Design the fixed cover over one end of a transport vehicle. Heavy stands are set down on it, so nothing may stand proud.

Datum: the vehicle's centre, y toward this end. The cover fills x = ±600 from a seam at y = 1,100 to the end at 2,300, whose corners have a 30 mm radius. A removable hatch, 559 mm wide, lies in it from y = 1,280.5 to 2,199.5.

It rests on edge rails tapped M6 at x = ±575, y = 1,130, 1,485, 1,840 and 2,195, and on beams (x = ±240 to ±320) tapped M6 at x = ±292, y = 1,485 and 2,195. Stands bear only over the beams, with up to 30 kN at a spot. Lifting eyes pass through at (±350, 1,340).

Fit four ring pulls: body 92 × 56 mm, ears 6 mm below the rim, tapped M4 at ±54 mm. Hands touch the edges. Forty a year.

Because the stands bear over the beams, the sheet is only squeezed there and needn't span anything under load. Flat 6 mm S235, laser-cut and powder coated, is enough. The same 6 mm brings the rims of the pulls level with the surface.

All screws are countersunk. An M6 head goes 3.4 mm deep and leaves 2.6 mm of sheet below it.

The hatch opening is 561 × 921 mm, which gives a 1 mm gap all round. The seam edge stands back 0.5 mm from y = 1,100. Holes of 80 mm pass the lifting eyes and leave 29.5 mm of sheet beside the hatch.

The pulls sit at x = ±400, y = 1,680 and 2,080, in cut-outs 1 mm larger than their bodies. The plate weighs about 42 kg, so two people lift it. Its cut edges are broken by 0.3 mm on both sides for hands and for the coating.

The part in build123d (millimetres):

```python
"""End deck."""

from build123d import *

LENGTH = 4600
WIDTH = 1200
CORNER_R = 30
DECK_T = 6
SEAM = 1
EDGE_BREAK = 0.3  # at 45 degrees, on both sides of all cut edges but the screw holes
END_Y = LENGTH / 2
MIDDLE_SEAM_Y = END_Y - 1200
SEAM_SCREW = 12  # from a seam to the screws beside it
DECK_EDGE_X = 575
END_DECK_YS = (1130, 1485, 1840, 2195)
END_DECK_BEAM_YS = END_DECK_YS[1::2]
END_HATCH = (1280, 2200)
PULL_X = 400
PULL_L = 92
PULL_W = 56
PULL_R = 10
PULL_SCREW_X = 54
END_PULLS = [(x, 2080) for x in (-PULL_X, 0, PULL_X)] + [(-PULL_X, 1680), (PULL_X, 1680), (0, 1400)]
MIDDLE_PULLS = [(x, s * y) for s in (-1, 1) for y, xs in ((1000, (-1, 0, 1)), (580, (-1, 0, 1)), (270, (-1, 1))) for x in (k * PULL_X for k in xs)]
SOCKET_X = 350
SOCKET_HOLE = 80
CLEAR = {3: 3.4, 4: 4.5, 5: 5.5, 6: 6.6, 8: 9, 10: 11, 12: 13.5, 16: 17.5}  # clearance holes, ISO 273 medium
COUNTERSINK = {4: 9, 6: 13.4}  # ISO 10642
PIVOT_Y = 1340
BEAM_X = 280
DECK_BEAM_X = BEAM_X + SEAM_SCREW
END_DECK_SCREWS = [(s * x, y) for s in (-1, 1) for x, ys in ((DECK_EDGE_X, END_DECK_YS), (DECK_BEAM_X, END_DECK_BEAM_YS)) for y in ys]
END_DECK_PULLS, MIDDLE_DECK_PULLS = ([(x, y) for x, y in pulls if x] for pulls in (END_PULLS, MIDDLE_PULLS))
PULL_PLAY = 1


def pull_screws(pulls):
    return [(x + s * PULL_SCREW_X, y) for x, y in pulls for s in (-1, 1)]


def hatch_outline(hatch, grow):
    with BuildSketch(mode=Mode.PRIVATE) as outline:
        with Locations((0, sum(hatch) / 2)):
            Rectangle(2 * BEAM_X + grow, hatch[1] - hatch[0] + grow)
    return outline.sketch


def make_deck_plate(outline, pulls, screws):
    with BuildPart() as deck:
        with BuildSketch():
            add(outline)
            with Locations(*pulls):
                RectangleRounded(PULL_L + PULL_PLAY, PULL_W + PULL_PLAY, PULL_R, mode=Mode.SUBTRACT)
        extrude(amount=DECK_T)
        chamfer(deck.edges().filter_by(Plane.XY), EDGE_BREAK)
        for d, points in ((6, screws), (4, pull_screws(pulls))):
            with Locations(*[(x, y, DECK_T) for x, y in points]):
                CounterSinkHole(CLEAR[d] / 2, COUNTERSINK[d] / 2, counter_sink_angle=90)
    return deck.part


with BuildSketch() as plan:
    with Locations((0, MIDDLE_SEAM_Y + SEAM / 2)):
        Rectangle(WIDTH, END_Y - MIDDLE_SEAM_Y - SEAM / 2, align=(Align.CENTER, Align.MIN))
    fillet(plan.vertices().group_by(Axis.Y)[-1], CORNER_R)
    add(hatch_outline(END_HATCH, SEAM), mode=Mode.SUBTRACT)
    with Locations((-SOCKET_X, PIVOT_Y), (SOCKET_X, PIVOT_Y)):
        Circle(SOCKET_HOLE / 2, mode=Mode.SUBTRACT)

result = make_deck_plate(plan.sketch, END_DECK_PULLS, END_DECK_SCREWS)
```
